A mechanical press drives its slide through a pitman, and these half-round linings, one above and one below, let the pitman's big end run on a crank sleeve that turns at 37 rpm. The sleeve is 319.65 mm in diameter between side faces 204 mm apart; the big end is 200 mm wide, with a 345 mm bore that is split level with its axis and drawn together by the cap's bolts, and an 8 mm hollow dowel stands 8 mm out of the bore at its top and at its bottom, at mid-width, the upper one bringing oil and the lower one passing it on to a ball joint. The lower half takes the full blow of 1,470 kN and the upper one lifts the slide, in a dusty shop, and 80 halves are needed a year.

The blow presses on the sleeve with 1,470,000 / (320 x 194) = 24 MPa, which bronze bears on slow, oiled steel. Each half is sand-cast as a shell. Its joints are faced, and then two are clamped together and turned as one. A ring sawn in two would lose the width of the cut, and neither piece would be a full half.

The back measures 345.08 mm, so each half is 0.13 mm longer than its seat. The cap's bolts crush that out, which grips the liner and brings the running play from 0.35 to 0.27 mm. At 203.6 mm long, it stands 1.8 mm out of the pitman on each side, so bronze meets the side faces, with 0.4 mm of float.

A groove 10 mm wide and 2 mm deep leads oil from one dowel to the other. Pockets at the joints spread it along the sleeve and stop about 18 mm short of the ends, which keeps it in.

The model, in CadQuery:

```python
"""Pitman liner, drawn as the upper half: z runs along the sleeve's axis from mid-width, and y is up. The lower half is the same part, turned half round z."""

import cadquery as cq

SLEEVE_D = 320
SLEEVE_HALF = 102
END_FLOAT = 0.2
LINER_D = 345
LINER_BACK = LINER_D + 0.08  # each half is 0.13 longer than its seat, so the cap's bolts crush both tight
LINER_GROOVE, LINER_POCKET = (10, 2), (160, 3)  # oil groove: width, depth; oil pockets: length, bevel
LINER_DOWEL, DOWEL_IN_LINER = (8, 5, 20), 8  # spring pin ISO 8752: diameter, bore, length


def half_ring(outer, bore, z0, z1, edge=1):
    """The half of a turned ring that lies toward +y, with broken edges."""
    a, b = bore / 2, outer / 2
    return (
        cq.Workplane("XZ")
        .polyline([
            (a, z0 + edge), (a + edge, z0), (b - edge, z0), (b, z0 + edge),
            (b, z1 - edge), (b - edge, z1), (a + edge, z1), (a, z1 - edge),
        ])
        .close()
        .revolve(180, (0, 0, 0), (0, 1, 0))
    )


half, (wide, deep), (long, bevel) = SLEEVE_HALF - END_FLOAT, LINER_GROOVE, LINER_POCKET

liner = half_ring(LINER_BACK, SLEEVE_D, -half, half)
liner = liner.cut(cq.Workplane("XY").circle(SLEEVE_D / 2 + deep).extrude(wide / 2, both=True))  # oil groove

# pockets at the joints spread the oil along the sleeve
pockets = (
    cq.Workplane("ZX")
    .pushPoints([(0, -(SLEEVE_D - 2) / 2), (0, (SLEEVE_D - 2) / 2)])
    .slot2D(long + 2 * bevel + 2, 2 * bevel + 2)
    .extrude(bevel + 0.5, taper=45)
)
liner = liner.cut(pockets)

# for a hollow dowel, which the oil passes
liner = (
    liner.copyWorkplane(cq.Workplane("ZX", origin=(0, LINER_BACK / 2, 0)))
    .pushPoints([(0, 0)])
    .cboreHole(LINER_DOWEL[1], LINER_DOWEL[0] + 0.2, DOWEL_IN_LINER, depth=LINER_D / 2)
)

result = liner
```
